Hand holes in the side of an outdoor robot are closed by screwed covers. This part keeps rain out between cover and wall.

Centred on the hand hole:
- Wall: vacuum-formed plastic, nominally 3 mm, but it may stray by 0.5. Opening 128 × 42, corner radius 6.
- Cover: 156 × 56, corner radius 4, with a flat plastic frame on its back that the seal is bonded to.
- Two shoulder screws, 4 mm, sit 71 either side of the centre. Their shoulders stop on a metal frame behind the wall, so the gap between wall and cover frame is 2.5 mm when the wall is at its nominal thickness.
- The cover comes off for service and must seal again.
- IP55, -25 to +50 °C; 240 pieces a year.

The gap isn't constant: the screws stop on the frame behind, so a wall that strays by 0.5 leaves anything from 2 to 3 mm. A solid rubber sheet can't follow that without bowing the cover. Soft foam can.

At 4 mm free thickness the foam is squeezed 25% in the widest gap, 37% at nominal and 50% in the tightest, so it is always pressed and never crushed flat.

The outline follows the cover and the inside follows the opening. That leaves a band 7 mm wide along the long sides and 14 at the ends, where the screws pass. The screw holes are 4 mm, the size of the shoulders, so the foam closes round them, with 5 mm of band left on each side.

It is cut from sheet by laser, which needs no die at 240 a year.

The part in OpenSCAD (millimetres):

```openscad
// Cover gasket.

$fn = 96;

PANEL_FOAM = 4;
NECK_COVER = [156, 56];
NECK_OPENING = [128, 42];

SHOULDER_D = 4;
NECK_COVER_SCREWS = [[-71, 0], [71, 0]];

eps = 0.01;

module pad(size, radius) {
    offset(r = radius)
        square([size[0] - 2 * radius, size[1] - 2 * radius], center = true);
}

module cover_gasket() {
    difference() {
        linear_extrude(height = PANEL_FOAM)
            pad(NECK_COVER, 4);

        translate([0, 0, -eps])
            linear_extrude(height = PANEL_FOAM + 2 * eps)
                pad(NECK_OPENING, 6);

        for (p = NECK_COVER_SCREWS)
            translate([p[0], p[1], -eps])
                cylinder(d = SHOULDER_D, h = PANEL_FOAM + 2 * eps);
    }
}

cover_gasket();
```
